- Front beam of a hand racking drive, 1,250 mm long, held at its ends; indoors, 1,000 a year.
- Datum: middle of the face's lower edge; (x right, z up), y back.
- Screw thrust, 9 kN either way, at (-166,84): 50 mm sleeve, M8 at ±36,±33; 12 mm shaft at (-166,36).
- Welded floor: 5 thick, y -22 to 55, front lip 1,168 long.
- Welded behind the face: 8 mm plate, x -228 to -104, z 5 to 131, tapped for the sleeve's M8; it carries the thrust to the floor and the top.
- 6 mm pins drop 14 from (-154,27) and (-144,43); the beam stops the second.
- 12 mm handle posts at (±308,43), (±412,43) move 27 inward to a stop.
- M8 screws: (±587,21), (±587,115), (±250,30), (±250,97), (-73,29).
- 10 mm grip moves 75 right from (481,27); 22 mm bearing at (160,86); door slot 52x6 at (475,98).
- Behind: 12 mm pilots at (-366,99), (34,99); an arm stops at z 110.
- Top: key access x -213, 451, y 37; oil x -166, y 14, 42; M5 x 396, y 22.

Bending decides the section. 9 kN at 459 mm from one end gives 9,000 x 459 x 791 / 1,250 = 2.6 kN m. I fold one 3 mm S355 sheet, laser cut, into a face 140 mm high, a top 55 mm deep and a return behind it. With the floor welded in, the section has about 450,000 mm4, and its rear edge sees about 230 MPa before holes. Without the return it would be near 350, at yield.

The return is 30 mm high in the middle and tapers to 18 between 400 and 540 mm each side of the middle, as the moment falls. Two lugs hang from it for the pilots. One has a round 12.5 mm hole, the other a slot 16 mm long, so that a spacing error cannot bind them.

Slots double as stops: 20 mm long for the 6 mm pin, 145 mm for each pair of handle posts. The bends have a 6 mm inside radius, two thicknesses. The top also has three more 8 mm holes.

The model, in CadQuery:

```python
"""Beam."""

import cadquery as cq

SHEET = 3
PLATE = 5
LOOSE_PLAY = 0.5
CUT_PLAY = 0.3
CLEAR = {4: 4.5, 5: 5.5, 6: 6.6, 8: 9, 10: 11}  # ISO 273 clearance holes
BEAM_L, BEAM_H, BEAM_D, BEAM_R = 1250, 140, 55, 6
LIP_L = 1168
RETURN_Z, RETURN_END_Z = 110, 122  # lower edge of the stiffening return behind the top, in the middle and at the ends
RETURN_TAPER_XS = (400, 540)  # the return tapers as the bending moment falls
TOP_HOLES_X, TOP_HOLE_Y, TOP_HOLE_D = (-338, -307, -244, -213, 451), 37, 8
OIL_YS, OIL_D = (14, 42), 5
BOND_X, BOND_Y = 396, 22  # M5 screw for the bonding lead
DOOR_X, DOOR_Z, DOOR_L, DOOR_W = 475, 98, 52, 6  # slot for the tongue of the cubicle door
HANDLE_X = 360
HANDLE_Z = 43
HANDLE_SPAN = 104
HANDLE_XS = (HANDLE_X - HANDLE_SPAN / 2, HANDLE_X + HANDLE_SPAN / 2)
POST_D = 12
LATCH_TRAVEL = 27
HANDLE_SLOT_L, HANDLE_SLOT_W = 145, 13
HANDLE_SLOT_X = HANDLE_XS[0] - POST_D / 2 - LATCH_TRAVEL + HANDLE_SLOT_L / 2
SEAT_SCREW_X, SEAT_SCREW_ZS = 587, (21, 115)
GUIDE_X, GUIDE_SCREW_ZS = 250, (30, 97)
AXIS_X, AXIS_Z = -166, 84
SLEEVE_HOLE = 60
FLANGE_SCREWS = [(x, z) for z in (33, -33) for x in (36, -36)]
LOCK_TRAVEL = 14
DOWEL_D = 6
DOWEL_SLOT = 7
THUMB_AT = (12, -57)
SHAFT_DROP = 48
SHAFT_JOURNAL = 12
LEVER_ARM = 22
ANCHOR_X, ANCHOR_Z = -73, 29
PILOT_XS = (-200, 200)
PILOT_RISE = 15
PILOT_D = 12
PILOT_LAND, LUG_W, LUG_SLOT = 12, 32, 16
PILOTS = [(AXIS_X + x, AXIS_Z + PILOT_RISE) for x in PILOT_XS]
EARTH_TRAVEL = 75
GRIP_X = 481
GRIP_Z = 27
GRIP_D = 10
KNOB_X = 160
KNOB_Z = 86
REGISTER_D = 22

# bent sheet: front web, top and return
beam = (
    cq.Workplane("YZ")
    .polyline([
        (0, 0),
        (0, BEAM_H),
        (BEAM_D, BEAM_H),
        (BEAM_D, AXIS_Z),
        (BEAM_D - SHEET, AXIS_Z),
        (BEAM_D - SHEET, BEAM_H - SHEET),
        (SHEET, BEAM_H - SHEET),
        (SHEET, 0),
    ])
    .close()
    .extrude(BEAM_L / 2, both=True)
)
beam = beam.edges("|X").edges(">>Z[-2]").fillet(BEAM_R)
beam = beam.edges("|X").edges(">Z").fillet(BEAM_R + SHEET)

# scrap below the return, leaving the two pilot lugs
deep, shallow = RETURN_TAPER_XS
taper = (
    cq.Workplane("XZ", origin=(0, BEAM_D, 0))
    .polyline([(-deep, RETURN_Z), (deep, RETURN_Z), (shallow, RETURN_END_Z), (-shallow, RETURN_END_Z)])
    .close()
    .extrude(SHEET)
)
lugs = (
    cq.Workplane("XZ", origin=(0, BEAM_D, 0))
    .pushPoints(PILOTS)
    .rect(LUG_W, 2 * PILOT_LAND)
    .extrude(SHEET)
)
scrap = (
    cq.Workplane("XZ", origin=(0, BEAM_D, 0))
    .moveTo(0, RETURN_END_Z / 2)
    .rect(2 * BEAM_L, RETURN_END_Z)
    .extrude(SHEET)
    .cut(taper)
    .cut(lugs)
    .edges("|Y")
    .edges(cq.selectors.BoxSelector((-deep - 1, 0, AXIS_Z), (deep + 1, BEAM_D + 1, RETURN_Z + 1)))
    .fillet(BEAM_R)
)
beam = (
    beam.cut(scrap)
    .copyWorkplane(cq.Workplane("XZ", origin=(0, BEAM_D, 0)))
    .pushPoints(PILOTS[:1])
    .circle((PILOT_D + LOOSE_PLAY) / 2)
    .cutBlind(SHEET)
    .pushPoints(PILOTS[1:])
    .slot2D(LUG_SLOT, PILOT_D + LOOSE_PLAY)
    .cutBlind(SHEET)
)

# front web
screws = [(side * SEAT_SCREW_X, z) for side in (1, -1) for z in SEAT_SCREW_ZS]
screws += [(side * GUIDE_X, z) for side in (1, -1) for z in GUIDE_SCREW_ZS]
screws += [(AXIS_X + x, AXIS_Z + z) for x, z in FLANGE_SCREWS]
screws += [(ANCHOR_X, ANCHOR_Z)]
beam = (
    beam.copyWorkplane(cq.Workplane("XZ"))
    .pushPoints([(0, 0)])
    .rect(LIP_L + CUT_PLAY, 2 * PLATE)
    .cutBlind(-SHEET)
    .pushPoints([(side * HANDLE_SLOT_X, HANDLE_Z) for side in (1, -1)])
    .slot2D(HANDLE_SLOT_L, HANDLE_SLOT_W)
    .cutBlind(-SHEET)
    .pushPoints(screws)
    .circle(CLEAR[8] / 2)
    .cutBlind(-SHEET)
    .pushPoints([(DOOR_X, DOOR_Z)])
    .slot2D(DOOR_L, DOOR_W)
    .cutBlind(-SHEET)
    .pushPoints([(GRIP_X + EARTH_TRAVEL / 2, GRIP_Z)])
    .slot2D(EARTH_TRAVEL + GRIP_D + 2 * LOOSE_PLAY, GRIP_D + 2 * LOOSE_PLAY)
    .cutBlind(-SHEET)
    .pushPoints([(KNOB_X, KNOB_Z)])
    .circle((REGISTER_D + CUT_PLAY) / 2)
    .cutBlind(-SHEET)
    .pushPoints([(AXIS_X, AXIS_Z)])
    .circle(SLEEVE_HOLE / 2)
    .cutBlind(-SHEET)
    .pushPoints([(AXIS_X, AXIS_Z - SHAFT_DROP)])
    .circle((SHAFT_JOURNAL + CUT_PLAY) / 2)
    .cutBlind(-SHEET)
    .pushPoints([(AXIS_X + THUMB_AT[0], AXIS_Z + THUMB_AT[1] - LOCK_TRAVEL / 2)])
    .slot2D(LOCK_TRAVEL + DOWEL_SLOT, DOWEL_SLOT, 90)
    .cutBlind(-SHEET)
    .pushPoints([(AXIS_X + LEVER_ARM, AXIS_Z - SHAFT_DROP)])  # its ends stop the locking plate
    .slot2D(LOCK_TRAVEL + DOWEL_D, DOWEL_SLOT, 90)
    .cutBlind(-SHEET)
)

# top
beam = (
    beam.copyWorkplane(cq.Workplane("XY", origin=(0, 0, BEAM_H)))
    .pushPoints([(x, TOP_HOLE_Y) for x in TOP_HOLES_X])
    .circle(TOP_HOLE_D / 2)
    .cutBlind(-SHEET)
    .pushPoints([(AXIS_X, y) for y in OIL_YS])
    .circle(OIL_D / 2)
    .cutBlind(-SHEET)
    .pushPoints([(BOND_X, BOND_Y)])
    .circle(CLEAR[5] / 2)
    .cutBlind(-SHEET)
)

result = beam
```
